The top of a drone motor's spinning bell joins a magnet ring to the shaft and carries the propeller. Heights are from the ring's top face; 20,000 a year.
- Ring: 28 mm outside, 26 mm bore, to be joined firmly and centred.
- Fourteen magnets in the ring, each 4.2 mm wide, between 11.2 and 12.97 mm radius, tops at −1.1 mm. The cap must space them evenly.
- Shaft: 5.03 mm across, with a 6.8 mm collar whose top bears under the cap at 1.9 mm.
- Propeller: flat hub, 13.6 mm across with a 5 mm bore, seated at 6.9 mm, clamped with 750 N. It must not slip at 0.18 N m.
- Fixed coils reach 1.0 mm height, out to 10.1 mm radius.
- 30,000 rpm loaded, 41,000 unloaded; low mass.
- Cooling air must enter from above, outdoors.

Runout at 30,000 rpm is the main worry, so seat, bore and spigot are turned in one chucking. The metal is 7075 bar: light, and strong enough for the collar's pressure, 750 N on about 12 mm², or 64 MPa.

The 26.04 mm spigot presses into the ring and is bonded. Fourteen notches, 4.4 mm wide, reach 0.6 mm down over the magnets and space them with 0.2 mm of play. The underside is flat at 1.9 mm, 0.9 mm above the coils.

Six windows between 1.6 mm spokes let air in near the hub, and six slots do so farther out. Scalloped arches take metal off the shoulder round those slots. Six round flutes mark the spokes' ends.

The 11.5 mm seat drives the hub by friction: with 0.2 for polycarbonate on anodised aluminium and a mean radius of 4.2 mm, 750 N holds 0.63 N m, 3.5 times the 0.18 N m. Its twelve radial grooves, 0.25 mm deep, add little, as the clamp hardly presses the flat hub into them. The cap is anodised after milling.

The model, in FreeCAD:

```python
"""Bell cap."""

import math
import FreeCAD as App
import Part
from FreeCAD import Vector

LEAD_IN = 0.3
EDGE = 0.2
BELL_D = 28
RING_H = 8.5
RING_BORE = 26
LIP_H = 0.4
POLES = 14
MAGNET_W = 4.2
MAGNET_H = 7
MAGNET_PLAY = 0.2
SEAT_D, SEAT_H = 11.5, 6.9
DECK_H, DECK_SLOPE, SHOULDER_R, BOSS_FILLET = 4.4, 13, 2.7, 0.6
SPIGOT_D, SPIGOT_BORE, SPIGOT_L = RING_BORE + 0.04, 24.4, 1.7  # pressed and bonded into the ring
CEILING_H, CEILING_D = 1.9, 20.6
POCKET_W, POCKET_TOP = MAGNET_W + MAGNET_PLAY, RING_H - LIP_H - MAGNET_H - MAGNET_PLAY  # the notches that space the magnets
SPOKES = 6
SPOKE_W = 1.6
WINDOW_FROM, WINDOW_RIB_R, WINDOW_CORNER = 6.5, 8.1, 0.8
ARCH_AT, ARCH_R, ARCH_FLOOR, ARCH_SLOPE = 17.5, 5.6, 0.5, 30
VENT_AT, VENT_W, VENT_L = 11.4, 1.5, 3
FLUTE_AT, FLUTE_D = 13.7, 2.5
GRIPS, GRIP_DEPTH, GRIP_FROM = 12, 0.25, 3.3  # radial grooves in the seat
PROP_THREAD = 5

AXIS = Vector(0, 0, 1)


def polar(r, angle, z=0):
    return Vector(r * math.cos(math.radians(angle)), r * math.sin(math.radians(angle)), z)


def around(shape, count, start=0):
    """Copies of a shape, evenly spaced about the z axis."""
    return [shape.rotated(Vector(0, 0, 0), AXIS, start + i * 360 / count) for i in range(count)]


def arc(start, middle, end):
    return Part.Arc(start, middle, end).toShape()


def rounding(before, corner, after, radius):
    """Start, middle and end of the arc that rounds a corner."""
    back, ahead = (before - corner).normalize(), (after - corner).normalize()
    half = back.getAngle(ahead) / 2
    inward = (back + ahead).normalize()
    reach = radius / math.tan(half)
    return corner + back * reach, corner + inward * (radius / math.sin(half) - radius), corner + ahead * reach


def cap_crown():
    """The cap's outer profile, (radius, z), from the seat's edge over the sloping deck and the shoulder down to the rim."""
    seat, outside = SEAT_D / 2, BELL_D / 2
    corner = DECK_H - (outside - seat) * math.tan(math.radians(DECK_SLOPE))
    top, foot = Vector(seat, 0, SEAT_H - EDGE), Vector(seat, 0, DECK_H)
    shoulder, rim = Vector(outside, 0, corner), Vector(outside, 0, 0)
    boss_arc = rounding(top, foot, shoulder, BOSS_FILLET)
    shoulder_arc = rounding(foot, shoulder, rim, SHOULDER_R)
    return [
        Part.makeLine(Vector(seat - EDGE, 0, SEAT_H), top),
        Part.makeLine(top, boss_arc[0]),
        arc(*boss_arc),
        Part.makeLine(boss_arc[2], shoulder_arc[0]),
        arc(*shoulder_arc),
        Part.makeLine(shoulder_arc[2], rim),
    ]


def cap_window():
    """One window between two spokes, about +x; the rib of the arch bounds it outside."""
    along, across, arch = polar(1, 180 / SPOKES), polar(1, 180 / SPOKES - 90), polar(ARCH_AT, 0)
    inset = SPOKE_W / 2 + WINDOW_CORNER
    root = along * math.sqrt((WINDOW_FROM + WINDOW_CORNER) ** 2 - inset**2) + across * inset
    lobe = along * (arch.dot(along) - math.sqrt((WINDOW_RIB_R + WINDOW_CORNER) ** 2 - (arch.dot(across) - inset) ** 2)) + across * inset
    to_hub, to_rib = (Vector(0, 0, 0) - root).normalize(), (arch - lobe).normalize()
    at_hub, at_rib = root + to_hub * WINDOW_CORNER, lobe + to_rib * WINDOW_CORNER
    side_start, side_end = root - across * WINDOW_CORNER, lobe - across * WINDOW_CORNER
    side = [
        arc(at_hub, root + (to_hub - across).normalize() * WINDOW_CORNER, side_start),
        Part.makeLine(side_start, side_end),
        arc(side_end, lobe + (to_rib - across).normalize() * WINDOW_CORNER, at_rib),
    ]
    other_side = [edge.mirror(Vector(0, 0, 0), Vector(0, 1, 0)) for edge in reversed(side)]
    hub = arc(Vector(at_hub.x, -at_hub.y, 0), Vector(WINDOW_FROM, 0, 0), at_hub)
    rib = arc(at_rib, Vector(ARCH_AT - WINDOW_RIB_R, 0, 0), Vector(at_rib.x, -at_rib.y, 0))
    return Part.Face(Part.Wire(side + [rib] + other_side + [hub]))


def cap_vent():
    """One vent slot on +x, its length across the radius."""
    r, half = VENT_W / 2, (VENT_L - VENT_W) / 2
    a, b = Vector(VENT_AT + r, -half, 0), Vector(VENT_AT + r, half, 0)
    c, d = Vector(VENT_AT - r, half, 0), Vector(VENT_AT - r, -half, 0)
    return Part.Face(Part.Wire([
        Part.makeLine(a, b),
        arc(b, Vector(VENT_AT, half + r, 0), c),
        Part.makeLine(c, d),
        arc(d, Vector(VENT_AT, -half - r, 0), a),
    ]))


bore, spigot = PROP_THREAD / 2, SPIGOT_D / 2

# round-bottomed flute
flute_r = FLUTE_D / 2
flute_bottom = Vector(0, 0, ARCH_FLOOR)
flute_side = Vector(flute_r, 0, ARCH_FLOOR + flute_r)
flute_mid = Vector(flute_r * math.sin(math.pi / 4), 0, ARCH_FLOOR + flute_r * (1 - math.cos(math.pi / 4)))
flute = Part.Face(Part.Wire([
    arc(flute_bottom, flute_mid, flute_side),
    Part.makeLine(flute_side, Vector(flute_r, 0, SEAT_H)),
    Part.makeLine(Vector(flute_r, 0, SEAT_H), Vector(0, 0, SEAT_H)),
    Part.makeLine(Vector(0, 0, SEAT_H), flute_bottom),
])).revolve(Vector(0, 0, 0), AXIS, 360)
flute = flute.translated(Vector(FLUTE_AT, 0, 0))

# V groove with a conical inner end
grip_start = Vector(GRIP_FROM, 0, SEAT_H - GRIP_DEPTH)
grip_end = Part.makeCone(0, 2 * GRIP_DEPTH, 2 * GRIP_DEPTH, grip_start, AXIS, 180).rotated(grip_start, AXIS, 90)
grip = Part.Face(Part.makePolygon([
    grip_start,
    Vector(GRIP_FROM, 2 * GRIP_DEPTH, SEAT_H + GRIP_DEPTH),
    Vector(GRIP_FROM, -2 * GRIP_DEPTH, SEAT_H + GRIP_DEPTH),
    grip_start,
])).extrude(Vector(SEAT_D / 2 - GRIP_FROM + EDGE, 0, 0))
grip = grip.fuse(grip_end)

crown, window = cap_crown(), cap_window()
inside = Part.makePolygon([Vector(r, 0, z) for r, z in (
    (BELL_D / 2, 0), (spigot, 0), (spigot, LEAD_IN - SPIGOT_L), (spigot - LEAD_IN, -SPIGOT_L), (SPIGOT_BORE / 2, -SPIGOT_L),
    (SPIGOT_BORE / 2, 0), (CEILING_D / 2, CEILING_H), (bore + LEAD_IN, CEILING_H), (bore, CEILING_H + LEAD_IN),
    (bore, SEAT_H - EDGE), (bore + EDGE, SEAT_H), (SEAT_D / 2 - EDGE, SEAT_H))])
cap = Part.Face(Part.Wire(crown + inside.Edges)).revolve(Vector(0, 0, 0), AXIS, 360)

cap = cap.cut(around(window.extrude(Vector(0, 0, SEAT_H)), SPOKES))
cap = cap.cut(around(cap_vent().extrude(Vector(0, 0, SEAT_H)), SPOKES))

arch = Part.makeCone(ARCH_R, ARCH_R + DECK_H * math.tan(math.radians(ARCH_SLOPE)), DECK_H, Vector(ARCH_AT, 0, ARCH_FLOOR))
cap = cap.cut(around(arch, SPOKES))
cap = cap.cut(around(flute, SPOKES, 180 / SPOKES))
cap = cap.cut(around(grip, GRIPS))

pocket_l = BELL_D - SPIGOT_BORE
pocket = Part.makeBox(pocket_l, POCKET_W, SPIGOT_L, Vector((SPIGOT_BORE - pocket_l) / 2, -POCKET_W / 2, -POCKET_TOP - SPIGOT_L))
cap = cap.cut(around(pocket, POLES))

result = cap
Part.show(result)
```
